The lift of a robot's quill is driven by a rotating ball screw nut, and this pulley turns that nut. Heights count down from the nut's lower end face. The nut has a 39.5 mm outside, free for 8 mm above that face, and four M4 threads, 8 mm deep, on a 31 mm circle. A 20 mm shaft slides through the middle. The 9 mm wide 3GT belt runs from 7 to 16 mm below the face and comes from a flanged 36-tooth pulley; the nut must turn 1.5 times slower. A fixed carrier with a 48 mm bore surrounds everything higher than 4 mm below the face. Other turning parts begin 20 mm below. Torque peaks at 1.3 N m, speed at 3,900 rpm. Yearly number: 500.

The belt runs below the nut while the nut sits inside a carrier, so the pulley has to reach up into a 48 mm bore. It is turned from 54-tooth 6061-T6 bar, held on the tooth tips so that the nut's seat runs true with them.

The teeth are 11 mm wide. Above them a 46 mm hub rises 9 mm, with 1 mm of air to the carrier. Its 39.5 mm seat takes the nut's end over 3 mm and centres it. A 9.5 mm web closes against the nut's face and has four 4.5 mm holes. The screw heads hide in a 39 mm recess inside the teeth, and the 22 mm centre hole clears the shaft by 1 mm. The belt pull is only 1.3 / 0.0258 = 50 N, and the motor pulley's flanges guide the belt.

CAD program (CadQuery, mm):

```python
"""Screw pulley. z = 0 is the lower end of the teeth, 17 mm below the nut's lower end face, and z points up.

SCREW_BOTTOM, NUT_WEB_Z and the bottom and top of NUT_PULLEY are heights over the robot's table.
"""

import math
import cadquery as cq

CLEAR = {3: 3.4, 4: 4.5, 5: 5.5, 6: 6.6, 8: 9}

QUILL_D = 20
SCREW_BOTTOM = 290
SCREW_D = 39.5
SCREW_CIRCLE = 31
BELT_PITCH = 3
PITCH_LINE = 0.38
GROOVE_DEPTH, GROOVE_CROWN, GROOVE_SHIFT, GROOVE_MOUTH = 1.14, 0.85, 0.61, 0.25  # 3GT: depth, radius of the crown, offset of the flanks' centres, radius at the mouth
NUT_PULLEY = (54, 273, 284)  # teeth, bottom, top
NUT_WEB_Z, NUT_HUB, NUT_HUB_L = 280.5, 46, 9


def tip_d(teeth):
    return round(teeth * BELT_PITCH / math.pi - 2 * PITCH_LINE, 2)


def arc_middle(center, start, end):
    """Middle of the shorter arc from start to end."""
    return center + ((start + end) / 2 - center).normalized() * (start - center).Length


def pulley_section(teeth):
    """The bar that a pulley is made from, with the 3GT groove."""
    tip, flank = tip_d(teeth) / 2, GROOVE_CROWN + math.hypot(GROOVE_SHIFT, GROOVE_DEPTH - GROOVE_CROWN)

    # Centres of the arcs on the lower side of the groove that lies on the x axis
    flank_center = cq.Vector(tip, GROOVE_SHIFT)
    crown_center = cq.Vector(tip - GROOVE_DEPTH + GROOVE_CROWN, 0)
    reach, inner = flank_center.Length, tip - GROOVE_MOUTH
    angle = math.atan2(GROOVE_SHIFT, tip) - math.acos(
        (reach**2 + inner**2 - (flank + GROOVE_MOUTH) ** 2) / (2 * reach * inner)
    )
    mouth_center = cq.Vector(inner * math.cos(angle), inner * math.sin(angle))

    # Points where the arcs meet
    land_end = mouth_center.normalized() * tip
    mouth_end = flank_center + (mouth_center - flank_center).normalized() * flank
    flank_end = flank_center + (crown_center - flank_center).normalized() * flank

    lower = [
        land_end,
        arc_middle(mouth_center, land_end, mouth_end),
        mouth_end,
        arc_middle(flank_center, mouth_end, flank_end),
        flank_end,
    ]
    points = [(p.x, p.y) for p in lower]
    points += [(tip - GROOVE_DEPTH, 0)] + [(x, -y) for x, y in reversed(points)]
    half = math.pi / teeth
    points.append((tip * math.cos(half), tip * math.sin(half)))

    outline = []
    for k in range(teeth):
        c, s = math.cos(2 * half * k), math.sin(2 * half * k)
        outline += [(x * c - y * s, x * s + y * c) for x, y in points]
    outline.append(outline[0])

    section = cq.Workplane("XY").moveTo(*outline[0])
    for through, end in zip(outline[1::2], outline[2::2]):
        section = section.threePointArc(through, end)
    return section.close()


teeth, bottom, top = NUT_PULLEY
width, free = top - bottom, QUILL_D + 2
seat, web = SCREW_BOTTOM - bottom, NUT_WEB_Z - bottom

result = (
    pulley_section(teeth)
    .extrude(width)
    .faces(">Z")
    .workplane(origin=(0, 0, 0))
    .circle(NUT_HUB / 2)
    .extrude(NUT_HUB_L)
    .faces(">Z")
    .workplane(origin=(0, 0, 0))
    .cboreHole(free, SCREW_D, width + NUT_HUB_L - seat)
    .faces(">Z")
    .edges(cq.selectors.RadiusNthSelector(0))
    .chamfer(0.3)
    .faces("<Z")
    .workplane(origin=(0, 0, 0))
    .circle(39 / 2)
    .cutBlind(-web)
    .faces("<Z")
    .workplane(origin=(0, 0, 0))
    .polarArray(SCREW_CIRCLE / 2, 45, 360, 4)
    .hole(CLEAR[4])
)
```
